- Pivot between a drive arm and a leg fork on a walking aid. The leg swings on it at every step, and it is drawn out when a leg is changed.
- Measured along its axis from the middle: arm eye from -8 to 8, bore 5.00; polymer bushes from 8 to 12 on both sides, bore 5.06; the fork's outer faces at ±12.25.
- Each bush presses with 540 N, in opposite directions, reversing.
- It must slide in by hand and then be secured against working out.
- One end shows at the front of the leg and should look clean.
- Sweat and rain, -10 to 45 °C.
- 3,000 a year.

Hand fitting needs clearance, and wear in the bushes needs a hard, smooth surface that doesn't rust. The pin is turned from stainless 420, hardened to 48 HRC and ground to 4.97 mm. That leaves 0.03 in the eye and 0.09 in the bushes. Steel 420 stands rain, but the salt in sweat can pit it. The pin is passivated after grinding, which slows the pitting but doesn't stop it, so it is looked over whenever a leg is changed, and replaced if it is pitted.

One end has a flat head, 8 across and 1.2 thick. The other has an M3 thread, 6.5 deep, for a screw and washer. Head and washer stand 24.7 apart across a fork of 24.5, so the tightened screw doesn't clamp the ears. The swinging fork can rub on the washer, so the screw is set with thread lock of medium strength, and with fresh thread lock whenever a leg is changed.

The pin turns freely in the eye and the bushes. With a plain head it would turn with the screw, which then couldn't be tightened properly, or undone when a leg is changed. So the head has a 2.5 mm hexagon socket, 2 deep, in which a key holds the pin. It still looks clean, and ends 3.5 mm outside the eye, where the pin bends.

The thread hollows the pin where it bends. The bush's force acts about 2 mm outside the eye, which gives 540 × 2.05 = 1,107 N mm. With a 3 mm hole the section has a modulus of 10.5 mm³, so the stress is about 105 MPa, low for hardened steel.

CAD program (CadQuery, mm):

```python
"""Hinge pin."""

import math
import cadquery as cq

PIN_D, PIN_PLAY, PIN_HEAD = 5, 0.03, (8, 1.2)
PIN_KEY = (2.5, 2)  # the head's hexagon socket: across flats, deep
SOCKET_W = 24.5

PIN_END = SOCKET_W / 2 + 0.1
PIN_R = (PIN_D - PIN_PLAY) / 2
HEAD_R, HEAD_TOP = PIN_HEAD[0] / 2, PIN_END + PIN_HEAD[1]
HINGE_PIN = [
    (0, HEAD_TOP),
    (0, 8.5 - PIN_END),
    (1.25, 8.5 - PIN_END),
    (1.25, 6.5 - PIN_END),
    (1.5, 6.5 - PIN_END),
    (1.5, -PIN_END),
    (PIN_R - 0.3, -PIN_END),
    (PIN_R, -PIN_END + 0.3),
    (PIN_R, PIN_END),
    (HEAD_R, PIN_END),
    (HEAD_R, HEAD_TOP - 0.4),
    (HEAD_R - 0.4, HEAD_TOP),
]


def make_hinge_pin():
    """It slides in by hand; its head and the washer on its end screw keep it in the fork's ears. A key in the head holds it while the screw is turned."""
    return (
        cq.Workplane("XZ")
        .polyline(HINGE_PIN)
        .close()
        .revolve(360, (0, 0), (0, 1))
        .copyWorkplane(cq.Workplane("XY", origin=(0, 0, HEAD_TOP)))
        .polygon(6, PIN_KEY[0] / math.cos(math.pi / 6))
        .cutBlind(-PIN_KEY[1])
    )


result = make_hinge_pin()
```
